Background: a robot's deck is raised by an actuator at each end and guided by shafts that hang from it. This plate is where they take hold of the deck. Two a year.

Coordinates: x outward from the robot's middle, y from its centre line.
- Two 75 mm guide shafts at x = 950, y = ±90, and a 45 mm lift rod between them. Each has an M16 thread in its flat top. The shafts are 1,250 mm long and must hang square to the deck's rails.
- The rod pushes with 5 kN, and with 8 kN at peak.
- Below, the plate rests on an aluminium end wall at x = 1,030 to 1,045, 780 mm wide, and on two 50 mm square blocks at x = 950, y = ±350. The blocks stand on the deck's two beams, which also carry its rails.
- A hood is fixed from above at x = 990, y = ±330. Its inside is 40 mm above the plate's underside.
- Rubber buffers at y = ±264 and a limit switch at y = 120, all with M6 studs, face inward at x = 890.

The hard demand is direction: a shaft 1,250 mm long follows whatever face its top is drawn against. Welding would spoil a face finished beforehand. So the plate is laser-cut from 6061 and welded into the deck first. Then one land, 81 x 261 mm and 2 mm deep, is milled into its underside, parallel to the beams. Both shafts and the lift rod share that land, so they agree with each other.

Thickness is bounded from above. An M16 head is 16 mm high and the hood leaves 40 mm, so 20 mm of plate leaves 4 mm spare. For strength I take the plate as a cantilever from the end wall: at peak, 8 kN x 80 mm = 640 N m over 261 x 20 mm is 37 MPa, low even for metal softened by welding.

Three 17.5 mm holes pass the M16 screws. The buffers and the switch screw into the inner edge, where 20 mm holds an M6 thread comfortably.

CAD program (CadQuery, mm):

```python
"""Head plate."""

import cadquery as cq

COLUMN_X = 950
COLUMN_FRONT = 890
SHAFT_D = 75
SHAFT_Y = 90
HOOD_BOLTS = [(990, -330), (990, 330)]
DECK_X = 1030
DECK_Y = 390
DECK_END_T = 15
HEAD_T = 20
HEAD_FACED = 2
SCREW_Y = 264
SWITCH_Y = 120
M16_CLEAR = 17.5
M6 = 6
M6_PITCH = 1


def head_land():
    x, y = SHAFT_D / 2 + 3, SHAFT_Y + SHAFT_D / 2 + 3
    return (
        cq.Workplane("XY", origin=(COLUMN_X, 0, 0))
        .rect(2 * x, 2 * y)
        .extrude(HEAD_FACED)
        .edges("|Z")
        .fillet(10)
    )


def tapped_hole(thread):
    """A blind M6 hole along +X from the origin, with its drill point."""
    d = M6 - M6_PITCH
    depth = thread + 3 * M6_PITCH
    return (
        cq.Workplane("XY")
        .polyline([(0, 0), (0, M6 / 2), (thread, M6 / 2), (thread, d / 2), (depth, d / 2), (depth + 0.3 * d, 0)])
        .close()
        .revolve(360, (0, 0, 0), (1, 0, 0))
    )


def make_head_plate():
    """One land for both shafts and the lift rod is milled into its underside after welding, parallel to the beams."""
    t = HEAD_T
    plate = (
        cq.Workplane("XY", origin=(COLUMN_FRONT, 0, 0))
        .box(DECK_X + DECK_END_T - COLUMN_FRONT, 2 * DECK_Y, t, centered=(False, True, False))
        .edges("|Z")
        .fillet(8)
        .cut(head_land())
    )
    top = cq.Workplane("XY", origin=(0, 0, t))
    plate = (
        plate.copyWorkplane(top)
        .pushPoints([(COLUMN_X, y) for y in (-SHAFT_Y, 0, SHAFT_Y)])
        .hole(M16_CLEAR)
        .copyWorkplane(top)
        .pushPoints(HOOD_BOLTS)
        .hole(M6)
    )
    for y in (-SCREW_Y, SWITCH_Y, SCREW_Y):
        plate = plate.cut(tapped_hole(13).translate((COLUMN_FRONT, y, t / 2)))
    return plate


result = make_head_plate()
```
